Mains power of 400 V enters a welding cart at its rear panel. We need the body of the box that covers switch, fuses and glands there. Separate plates close its two ends.

Datum on the panel's face: s along it from the box's near end, h up from its underside, d out from the panel.
- Two leads come up from below at d = 19, s = 222 and 262, in grommets for 22 mm holes.
- Main switch on the front at s = 45, h = 44: body 44 × 40, 46 deep; M5 screws 29 above and below.
- Fuse block on the panel at s = 187, h = 46: 104 × 50, 33 deep. A screwed cover of 180 × 80 has the same centre.
- Glands at h = 122, s = 75 to 195, behind a cover of 316 × 64 centred at s = 162.
- Both covers take M5 screws 10 mm in from their edges.
- Room: 60 deep, 350 long; the panel's flat face ends at s = 330 and at h = 158.
- 150 a year, roughly handled.

With the panel as its back and plates at its ends, the body only needs a floor, a front and a roof. That is one channel with two bends, in 2 mm DC01: 330 mm long, 159 high and 53 deep. It is welded to the panel. The roof, at h = 157 to 159, meets the panel's flat with the lower half of its thickness, and the weld fills the corner above.

The switch sets the depth. Its 46 mm body ends 7 mm short of the panel. The fuse block then has 18 mm in front of it for wires.

The windows behind the covers are smaller than the covers by 22 mm at each end and 14 mm above and below. That rim closes the gap against dust and carries the threads. Sheet of 2 mm holds no useful M5 thread, so ten holes of 6.4 mm take clinch nuts: four for each cover and two for the switch. The leads enter through the floor, where dust doesn't settle into them.

The part in build123d (millimetres):

```python
"""Mains box. In the brief's terms d = x - 392, s = y - 425 and h = z - 283."""

import math
from build123d import *

CLINCH_HOLE = 6.4
X, Y, Z = Vector(1, 0, 0), Vector(0, 1, 0), Vector(0, 0, 1)


def sin(degrees):
    return math.sin(math.radians(degrees))


def tan(degrees):
    return math.tan(math.radians(degrees))


def outline(points, plane=Plane.XY):
    """A face through (u, v) corners. A third number rounds its corner, or chamfers it if it is negative."""
    corners, spans = [Vector(p[0], p[1]) for p in points], []
    for k, (point, corner) in enumerate(zip(points, corners)):
        size = point[2] if len(point) > 2 else 0
        back, on = ((corners[(k + s) % len(corners)] - corner).normalized() for s in (-1, 1))
        half = back.get_angle(on) / 2
        run = size / tan(half) if size > 0 else -size
        crown = corner + (back + on).normalized() * (size / sin(half) - size) if size > 0 else None
        spans.append((corner + back * run, crown, corner + on * run))
    edges = []
    for (start, crown, end), following in zip(spans, spans[1:] + spans[:1]):
        if (end - start).length > 1e-6:
            edges.append(Edge.make_line(start, end) if crown is None else Edge.make_three_point_arc(start, crown, end))
        if (following[0] - end).length > 1e-6:
            edges.append(Edge.make_line(end, following[0]))
    face = Face(Wire(edges))
    return plane * (face if face.normal_at().Z > 0 else -face)


def beside(path, distance, radius=None):
    """The path moved to its left; with a radius, that of the path's own bends, the corners are rounded to suit."""
    points = [Vector(*p) for p in path]
    ways = [(b - a).normalized() for a, b in zip(points, points[1:])]
    moved = []
    for point, before, after in zip(points, ways[:1] + ways, ways + ways[-1:]):
        at = point + Z.cross(before + after) * (distance / (1 + before.dot(after)))
        turn = before.cross(after).Z
        moved.append((at.X, at.Y, radius - math.copysign(1, turn) * distance if radius and abs(turn) > 1e-9 else 0))
    return moved


def folded(path, thickness, plane, radius=None):
    """The section of a bent sheet whose metal lies to the left of the path; radius is the inner one of its bends."""
    middle = [p[:2] for p in beside(path, thickness / 2)]
    neutral = (radius or thickness) + thickness / 2
    return outline(beside(middle, -thickness / 2, neutral) + beside(middle, thickness / 2, neutral)[::-1], plane)


def across_y(y):
    """The plane at that y, drawn in x and z; it faces -y."""
    return Plane.XZ.offset(-y)


def across_x(x):
    """The plane at that x, drawn in y and z; it faces +x."""
    return Plane.YZ.offset(x)


def facing(way, points):
    return [Location(Plane(tuple(point), z_dir=way)) for point in points]


def sunk(places, depth):
    return [place * Pos(0, 0, -depth) for place in places]


def within(frame, places):
    return [frame.inverse() * place for place in places]


def pierce(places, d, thickness):
    """Holes that come with the outline: cut in the flat, printed, or in a bought part."""
    perforate(places, Face(Wire.make_circle(d / 2)), thickness)


def perforate(places, opening, thickness):
    tool = Pos(0, 0, -thickness - 0.2) * Solid.extrude(opening, Z * (thickness + 0.4))
    add([place * tool for place in places], mode=Mode.SUBTRACT)


SHEET = 2  # cabinets, panels and cases
RACK_AT = Pos(320, -325, 0)
CONDUITS = (Pos(731, 362, 0), Pos(731, 322, 0))
INLET_GROMMET = 22


def moved(frame, places):
    return [frame * place for place in places]


RACK_X = 390
MAINS_X, MAINS_Y, MAINS_Z = RACK_X + 55, (425, 755), (283, 442)
GREY_COVER, RED_COVER = (587, 405, 316, 64), (612, 329, 180, 80)  # middle and size, in y and z
SWITCH_AT = (470, 327)


def upright(x, y, z):
    """A place on a face that looks to the rear, with its x across the cart."""
    return Location(Plane((x, y, z), x_dir=Y, z_dir=X))


SWITCH_BODY = (44, 40, 46)


def cover_screws(cover):
    y, z, wide, high = cover
    return facing(X, [(MAINS_X, y + i * (wide / 2 - 10), z + j * (high / 2 - 10)) for i in (-1, 1) for j in (-1, 1)])


SWITCH_SCREWS = [Pos(0, s * 29) for s in (-1, 1)]


def mains_screws():
    return cover_screws(GREY_COVER) + cover_screws(RED_COVER) + moved(upright(MAINS_X, *SWITCH_AT), SWITCH_SCREWS)


def mains_inlets():
    return sunk(within(RACK_AT, CONDUITS), -MAINS_Z[0] - SHEET)


x0, (z0, z1) = RACK_X + SHEET, MAINS_Z
with BuildPart() as box:
    extrude(folded([(x0, z0), (MAINS_X, z0), (MAINS_X, z1), (x0, z1)], SHEET, across_y(MAINS_Y[1])), MAINS_Y[1] - MAINS_Y[0])
    with BuildSketch(across_x(MAINS_X)):
        for y, z, wide, high in (GREY_COVER, RED_COVER):
            with Locations((y, z)):
                RectangleRounded(wide - 44, high - 28, 4)
        with Locations(SWITCH_AT):
            RectangleRounded(SWITCH_BODY[0] + 1, SWITCH_BODY[1] + 1, 2)
    extrude(amount=-SHEET, mode=Mode.SUBTRACT)
    pierce(mains_inlets(), INLET_GROMMET, SHEET)
    pierce(mains_screws(), CLINCH_HOLE, SHEET)

result = box.part
```
